Behind the suction slot of a robot vacuum, a soft blade has to stop crumbs of 1 mm from slipping past, so that the air can take them. It runs over tiles and their joints. Heights are from the floor; distances are from the middle of the slit that the blade hangs through.

- Slit: 76.6 by 1.7 mm, in a base plate between heights 6 and 7.8.
- The suction slot is 56 mm long, and its chimney wall stands 2.0 ahead.
- Three round bosses, 4.6 mm across and 31 apart, rise from the plate 5.5 behind the slit.
- A stiff strip is screwed to these bosses. Its rim, 78 by 10.6 mm outside and 1.3 thick along the front, comes down to 1.05 mm above the plate, and its middle lies 4.3 behind the slit.
- The blade should add hardly any drag.
- 100,000 a year, dropped in from above by hand.

The blade must give way at a tile joint and spring back, so it is moulded in TPE, in one piece with the flange that holds it.

It is 76 mm long, 10 mm longer than the slot at either end, and stops 0.3 mm above the floor. On a flat floor crumbs of 1 mm can't pass, and nothing rubs. Finer grit can get under it, and so can crumbs that lie in a joint 1 mm deep. The blade is 1.2 mm thick at the root and thins to 0.9 at the tip, which lets it draw from the mould and bend most easily near the floor.

The flange, 78 by 11.4 mm, lies on the base plate and just clears the chimney wall. It is 1.2 mm thick, so the strip squeezes it by 0.15 mm at the back and the ends, which grips it. Along the front, the strip's rim stands over the slit itself, with only 0.15 mm of plate under its edge. There it presses the flange onto the slit's edges, which seals less surely than a squeeze, and it can push the blade down by up to 0.15 mm. The tip then still clears a flat floor, by 0.15 mm. Three 5 mm holes fit over the bosses and keep the blade in line while the strip goes on.

The model, in CadQuery:

```python
"""Scraper. Heights are from the floor; y = 0 is the row of bosses, 5.5 behind the slit's middle, and +y is ahead."""

import cadquery as cq

WALL = 1.8
DRAFT = 1  # degrees, on walls
UNDER = 6  # ground clearance
FLOOR = UNDER + WALL
SMALL_BOSS = 4.6
SCRAPER_Y, SCRAPER_L, SCRAPER_T = -5.5, 76, 1.2
STRIP_Y, STRIP_PITCH = -11, 31

STRIP_SCREWS = [(k * STRIP_PITCH, 0) for k in (-1, 0, 1)]

y = SCRAPER_Y - STRIP_Y
blade = (
    cq.Workplane("XY", origin=(0, y, FLOOR))
    .rect(SCRAPER_L, SCRAPER_T)
    .extrude(0.3 - FLOOR, taper=DRAFT)
)

scraper = (
    cq.Workplane("XY", origin=(0, 1.4, FLOOR))
    .rect(SCRAPER_L + 2, 11.4)
    .extrude(SCRAPER_T)
    .edges("|Z")
    .fillet(1)
    .faces(">Z")
    .workplane(origin=(0, 0, 0))
    .pushPoints(STRIP_SCREWS)
    .hole(SMALL_BOSS + 0.4)
    .union(blade)
)

result = scraper
```
